First half of a robot thumb: it turns on the thumb's root joint and lets the outer half twist. Origin on the root axis; X along the thumb, Z along the root axis.

- It straddles a link with faces at Z −7 and 7.6, on a 1.5 mm shaft.
- It turns from 30 to 100° from the link's own X and must stop just beyond. At the open end a 2 mm pin in the upper cheek, 7 mm from the root axis and at −65° from X, meets the end of a slot in the link; at the closed end the link meets the wall.
- The root's internal gear meets it at X 10.1: foot 11 mm wide, with a tongue 3.2 mm wide that reaches to X 10.9, M1.6 screws at Y ±4.1, Z −1.75; 0.54 Nm.
- Twist bush, 16.5 outside, 8 long, about an axis along X at Z 1, its front end at X 20.4. 9 N at the thumb's end, X 96.5, loads it.
- The outer half's flexion motor, 15 mm across, reaches back through the bush to X 12; its leads leave behind it, toward −Y.
- Twist motor, 12 × 16, along X at Z −17.9, its front at X 15.5.
- Twist countershaft at Z −12.5, with a 9.4 mm wheel from X 18.7 to 20 and a bush 1.52 outside.
- Gear cover seats at X 18.3, on two 2 mm dowels at Y ±4.4, Z −19.9, with two M1.6 screws at Y ±6.4, Z −12.6.
- The twist must stop 2° beyond 0 and 45°: a notch in the outer half's rear face takes a 1.8 mm peg, 9.3 mm from the twist axis and 45° from Y toward Z.

Five a year, indoors.

The bush takes 9 × 80 = 720 Nmm, or about 90 N at each end, and everything round it is thin. That calls for 7075-T6, milled from solid.

Between bush and twist wheel only 0.56 mm remain. The wheel gets 0.2 mm of air, so the wall is 0.36 mm there, over a length of 2.1 mm; elsewhere it is at least 0.75 mm. This is the part's weak line.

Two cheeks clear the link by 0.2 mm each. The internal gear's foot is keyed by a tongue slot in the wall, and its two screws, 8.2 mm apart, see 0.54 Nm / 8.2 mm = 66 N.

The twist motor lies in a bulge below, in a 12.02 mm bore. The gear cover carries the countershaft's other end, so two dowels locate it and the screws only hold it. A 1.8 mm peg on the front face, 9.3 mm from the twist axis, stops the outer half. A window behind the bush lets that half's motor leads out. It runs to X 12.5, 0.1 mm past the floor of the bush's seat. Ending at X 12.3, it would leave a lip 0.1 mm thick and 0.55 mm wide, too thin to mill or to press a bush against; ending level with the seat, at X 12.4, it could still leave a thinner one through a small error in either depth.

The part in build123d (millimetres):

```python
"""Thumb root. The root half of the thumb's first segment: a fork over the swing link, the twist bearing and the twist motor's bulge."""

from math import acos, atan2, cos, degrees, dist, radians, sin, tan
from build123d import *

THUMB_LENGTH = 42
PIN_PRESS = 1.98
SHAFT_RUN = 1.55
THREAD_PITCH = {1.6: 0.35, 2: 0.4, 3: 0.5}
CLEARANCE = {1.6: 1.8, 2: 2.2, 3: 3.4}
SUNK_HEAD = {1.6: 3.6, 2: 4.5}
MOTOR_D = 15
MOTOR_LENGTH = 17.5
BOSS_LENGTH = 1
PILOT_D = 6.1
TWIST_MOTOR_D, TWIST_MOTOR_X = 12, (-0.5, 15.5)
GAP = 0.2  # between faces that pass each other
BACKLASH = 0.02
PINION = (0.3, 6, 0.45, 25, 2.54, BACKLASH)
TWIST_WHEEL, TWIST_SECTOR = (0.3, 30, -0.45, 25, 9.38, BACKLASH), (0.3, 84, -0.45, 25, 25.58, 2 * BACKLASH)
MOTOR_Z = 1
MOTOR_FACE = -12.5
PINION_WAY = 3.2
SIDE = 9
RING_Z = (-4.9, 1.4)
SIDE_PLATE_Z, THUMB_PLATE_Z = (7.8, SIDE), (-SIDE, -7.2)
JOURNAL_HOLE = 1.05
JOURNAL_LENGTH = 1.2
GEAR_BUSH, GEAR_BUSH_SEAT, GEAR_BUSH_PROUD = (1.52, 1), 1.5, 0.1  # outside and length of the twist countershaft's bronze bush, its seat, and how far it stands out
SMALL_LEAD = 0.15
ROOT_STOP = (7, -65)  # radius and angle of the root half's stop pin, which runs in a slot of the link's cheek
ROOT_R, ROOT_HALF_Y, ROOT_WALL, ROOT_END, ROOT_TOP = 9.7, 9, 10.1, 20.4, 10
TWIST_BUSH = (16.03, 16.5, 8)  # bore as fitted, outside and length of a thin-walled PTFE-lined bush, sized by a mandrel once it is pressed in
LEAD_WINDOW, LEAD_WINDOW_X = (4.8, 2.6), 12.5  # Z and half width of the way out behind the flexion motor, and its end, 0.1 past the floor of the bush's seat
RING_SCREW_Y = 4.1
TONGUE = 1.6
TONGUE_END = 10.9
LINK_RELIEFS = [(1.2, 2.2, 1), (5.7, THUMB_PLATE_Z[1], 0.6)]  # Y, Z and depth of the wall's pockets for the swing link's cheek and block
STOP_R = 9.3
STOP_ANGLE = 45
STOP_D = 1.8
STOP_LENGTH = 1.2
BULGE_X = 18.3
BULGE_Y = 8.4
BULGE_Z = -25.4
BULGE_BEVEL = 4
TWIST_SET_X = 12.8
TWIST_SCREWS = [(6.4, -12.6), (-6.4, -12.6)]  # (Y, Z)
TWIST_DOWELS = [(4.4, -19.9), (-4.4, -19.9)]


def polar(r, angle, about=(0, 0)):
    return about[0] + r * cos(radians(angle)), about[1] + r * sin(radians(angle))


def pitch_r(gear):
    return gear[0] * gear[1] / 2


def centres(a, b):
    return pitch_r(a) + pitch_r(b)


RING_SCREWS = [(side * RING_SCREW_Y, sum(RING_Z) / 2) for side in (1, -1)]  # (Y, Z)
TWIST_FLOOR = THUMB_LENGTH + MOTOR_FACE - MOTOR_LENGTH - GAP
GEAR_BUSH_DEPTH = GEAR_BUSH[1] - GEAR_BUSH_PROUD
TWIST_SHAFT_Z = MOTOR_Z - centres(PINION, TWIST_SECTOR)
TWIST_MOTOR_Z = TWIST_SHAFT_Z - centres(PINION, TWIST_WHEEL)
TWIST_SHAFT_AT = [(0, TWIST_SHAFT_Z)]


def outline(points):
    """A polygon; a third number rounds that corner."""
    corners = [Vector(p[0], p[1]) for p in points]
    runs = []
    for k, (corner, p) in enumerate(zip(corners, points)):
        a, b = (corners[k - 1] - corner).normalized(), (corners[(k + 1) % len(corners)] - corner).normalized()
        if len(p) > 2:
            half = acos(a.dot(b)) / 2
            runs.append((corner + a * (p[2] / tan(half)), corner + (a + b).normalized() * (p[2] / sin(half) - p[2]), corner + b * (p[2] / tan(half))))
        else:
            runs.append((corner,))
    return closed(runs)


def closed(runs):
    """The face inside points and three-point arcs, joined by straight lines."""
    edges = []
    for run, following in zip(runs, runs[1:] + runs[:1]):
        if len(run) == 3:
            edges.append(Edge.make_three_point_arc(*run))
        if (Vector(run[-1]) - Vector(following[0])).length > 1e-5:
            edges.append(Edge.make_line(run[-1], following[0]))
    face = Face(Wire(edges))
    return face if face.normal_at().Z > 0 else -face


def hull(*circles):
    """The band round circles (x, y, r), given anticlockwise."""
    def side(a, b):
        return degrees(atan2(b[1] - a[1], b[0] - a[0]) - acos((a[2] - b[2]) / dist(a[:2], b[:2])))

    runs = []
    for k, c in enumerate(circles):
        start = side(circles[k - 1], c)
        sweep = (side(c, circles[(k + 1) % len(circles)]) - start) % 360
        runs.append(tuple(polar(c[2], start + sweep * f, c) for f in ((0, 0.5, 1) if c[2] else (0,))))
    return closed(runs)


def rect(u0, u1, v0, v1, r=0):
    return outline([(u, v, r)[:3 if r else 2] for u, v in ((u0, v0), (u1, v0), (u1, v1), (u0, v1))])


def octagon(half, low, high, low_bevel, high_bevel):
    right = [(half - low_bevel, low), (half, low + low_bevel), (half, high - high_bevel), (half - high_bevel, high)]
    return outline(list(dict.fromkeys(right + [(-u, v) for u, v in right[::-1]])))


WAYS = {"x": Vector(1, 0, 0), "y": Vector(0, 1, 0), "z": Vector(0, 0, 1)}


def spot(at, level, axis):
    return Vector({"x": (level, at[0], at[1]), "y": (at[0], level, at[1]), "z": (at[0], at[1], level)}[axis])


def pad(sketch, start, end, axis="z", mode=Mode.ADD):
    plane = {"x": Plane.YZ, "y": Plane.XZ, "z": Plane.XY}[axis]
    extrude(sketch.moved(Location(WAYS[axis] * start) * plane.location), amount=abs(end - start), dir=WAYS[axis] * (end - start), mode=mode)


def pocket(sketch, start, end, axis="z"):
    pad(sketch, start, end, axis, Mode.SUBTRACT)


def turned(profile, mouths=((0, 0, 0),), way=(0, 0, 1), mode=Mode.ADD):
    """Revolves (radius, depth) points about lines that run from the mouths along way."""
    shape = Solid.revolve(outline(profile).moved(Plane.XZ.location), 360, Axis.Z)
    add([shape.moved(Plane(mouth, z_dir=way).location) for mouth in mouths], mode=mode)


def hole(profile, places, mouth, floor, axis, mode=Mode.SUBTRACT):
    turned(profile, [spot(p, mouth, axis) for p in places], WAYS[axis] * (floor - mouth), mode)


def bore(places, d, mouth, floor, axis="z", lead=0):
    depth = abs(floor - mouth)
    entry = [(d / 2 + lead, 0), (d / 2, lead)] if lead else [(d / 2, 0)]
    hole([(0, 0), *entry, (d / 2, depth), (0, depth)], places, mouth, floor, axis)


def boss(places, d, foot, top, axis="z", lead=0):
    height = abs(top - foot)
    end = [(d / 2, height - lead), (d / 2 - lead, height)] if lead else [(d / 2, height)]
    hole([(0, 0), (d / 2, 0), *end, (0, height)], places, foot, top, axis, Mode.ADD)


def thread_profile(d, depth):
    """A blind thread, with its tap drill two pitches deeper."""
    core, drilled = (d - THREAD_PITCH[d]) / 2, depth + 2 * THREAD_PITCH[d]
    return [(0, 0), (d / 2, 0), (d / 2, depth), (core, depth), (core, drilled), (0, drilled + 0.6 * core)]


def tapped(places, d, mouth, floor, axis="z"):
    hole(thread_profile(d, abs(floor - mouth)), places, mouth, floor, axis)


def sunk(places, d, mouth, floor, axis="z"):
    bore(places, CLEARANCE[d], mouth, floor, axis, (SUNK_HEAD[d] - CLEARANCE[d]) / 2)


def gear_bush_seat(places, mouth, inward, axis="z"):
    bore(places, GEAR_BUSH_SEAT, mouth, mouth + inward * GEAR_BUSH_DEPTH, axis)


ORIGIN = [(0, 0)]


def bulge_section(top):
    return octagon(BULGE_Y, BULGE_Z, top, BULGE_BEVEL, 0)


cheek = hull((0, 0, ROOT_R), (ROOT_WALL, -ROOT_HALF_Y, 0), (ROOT_WALL, ROOT_HALF_Y, 0))
low, high = RING_Z
with BuildPart() as part:
    pad(rect(-ROOT_HALF_Y, ROOT_HALF_Y, THUMB_PLATE_Z[0], ROOT_TOP), ROOT_WALL, BULGE_X, "x")
    pad(octagon(ROOT_HALF_Y, TWIST_SHAFT_Z + TWIST_WHEEL[4] / 2 + GAP, ROOT_TOP, 3, 3), BULGE_X, ROOT_END, "x")
    pad(bulge_section(THUMB_PLATE_Z[0]), ROOT_WALL, BULGE_X, "x")
    pad(cheek, SIDE_PLATE_Z[0], ROOT_TOP)
    pad(cheek, *THUMB_PLATE_Z)
    pocket(rect(-TONGUE - 0.02, TONGUE + 0.02, low - TONGUE, high + TONGUE, 1.55), ROOT_WALL, TONGUE_END + 0.1, "x")
    for y, z, depth in LINK_RELIEFS:  # the swing link stops here, just past the closed end of the range
        pocket(rect(y, 14, z, SIDE_PLATE_Z[0], 2.6), ROOT_WALL, ROOT_WALL + depth, "x")
    bore(ORIGIN, SHAFT_RUN, ROOT_TOP, THUMB_PLATE_Z[0])
    sunk(RING_SCREWS, 1.6, TWIST_FLOOR, ROOT_WALL, "x")
    bore([polar(*ROOT_STOP)], PIN_PRESS, ROOT_TOP, SIDE_PLATE_Z[0], lead=SMALL_LEAD)
    bore([(0, MOTOR_Z)], TWIST_BUSH[1], ROOT_END, ROOT_END - TWIST_BUSH[2], "x")
    bore([(0, MOTOR_Z)], MOTOR_D + 2 * GAP, ROOT_END, TWIST_FLOOR, "x")
    boss([polar(STOP_R, STOP_ANGLE, (0, MOTOR_Z))], STOP_D, ROOT_END, ROOT_END + STOP_LENGTH, "x")
    pocket(hull((-2 * ROOT_HALF_Y, *LEAD_WINDOW), (0, *LEAD_WINDOW)), ROOT_WALL, LEAD_WINDOW_X, "x")  # the flexion motor's leads swing in it as the thumb twists
    bore([(0, TWIST_MOTOR_Z)], TWIST_MOTOR_D + 0.02, ROOT_WALL, TWIST_MOTOR_X[1], "x", 0.3)
    bore([(0, TWIST_MOTOR_Z)], PILOT_D, ROOT_WALL, TWIST_MOTOR_X[1] + BOSS_LENGTH + 0.1, "x")
    bore([(0, TWIST_MOTOR_Z)], PINION_WAY, ROOT_WALL, BULGE_X, "x")
    bore([(TWIST_SET_X, TWIST_MOTOR_Z)], 1.6, -BULGE_Y, 0, "y")
    gear_bush_seat(TWIST_SHAFT_AT, BULGE_X, -1, "x")
    bore(TWIST_SHAFT_AT, JOURNAL_HOLE, BULGE_X, BULGE_X - JOURNAL_LENGTH - GAP, "x")
    bore(TWIST_DOWELS, PIN_PRESS, BULGE_X, TWIST_MOTOR_X[1], "x", SMALL_LEAD)
    tapped(TWIST_SCREWS, 1.6, BULGE_X, BULGE_X - 4.8, "x")

result = part.part
```
